A gas spring raises the top of a trailer stand. This part holds its upper eye, inside a closed beam. Depths are measured down from the beam's top face.

- It hangs from a flat steel face at 11 mm depth.
- The eye's screw lies at 45 mm depth and runs fore and aft. It is a shoulder screw with an 8 x 12 mm shoulder and an M6 thread 11 mm long, put in from the rear.
- The eye is 10 mm thick and 16 mm in diameter. The spring's body, 22 mm in diameter, starts 24 mm below the screw's axis. The lug stands in front of the eye, with its rear face 6 mm forward of the column's axis.
- Force: up to 750 N upward.
- The top is lowered over the spring blind, so the eye must find its own way behind the lug.
- The beam's floor is at 85 mm depth.
- 600 a year, outdoors.

The force is small: 750 N x 12 mm over a 30 x 12 mm section is about 13 MPa. What settles the size is the thread. A 12 mm thick bar takes the whole 11 mm of the screw's thread, so I use S355 flat bar, 30 x 12 mm, sawn to length.

The screw's hole is 34 mm below the welded end, which puts it at the required depth. It is drilled and tapped M6 right through.

The lower end is mitred at 45 degrees. It reaches 12 mm below the hole on the eye's side and 24 mm on the other. As the top comes down, this slope pushes the eye behind the lug. It moves the eye only along the screw's axis, so the fitter still lines up the eye's hole by hand, in height and sideways. The slope clears the spring's body by 4 mm even with the eye against the lug, and the tip clears the beam's floor by 16 mm.

The bar is tumbled, and the thread is masked when the beam is powder coated.

CAD program (OpenSCAD, mm):

```openscad
/*
Top lug. Its mitred end leads the gas spring's eye behind the lug.

The origin is the centre of the screw's hole on the lug's rear face.
X points down and Z to the rear. HEIGHT and GAS_TOP count from the ground.
*/

$fn = 96;

HEIGHT = 1025;
BEAM_T = 6;
FLANGE_T = 5;
GAS_TOP = 980;
HOLDER_W = 30;
HOLDER_T = 12;
HOLDER_TIP = 12;
SCREW_THREAD = [6, 11];
TOP_LUG_L = HEIGHT - BEAM_T - FLANGE_T - GAS_TOP;

eps = 0.1;

module lug() {
    difference() {
        rotate([90, 0, 0])
            linear_extrude(height = HOLDER_W, center = true)
                polygon([
                    [-TOP_LUG_L, 0],
                    [-TOP_LUG_L, -HOLDER_T],
                    [HOLDER_TIP + HOLDER_T, -HOLDER_T],
                    [HOLDER_TIP, 0],
                ]);

        translate([0, 0, -HOLDER_T - eps])
            cylinder(h = HOLDER_T + 2 * eps, d = SCREW_THREAD[0]);
    }
}

lug();
```
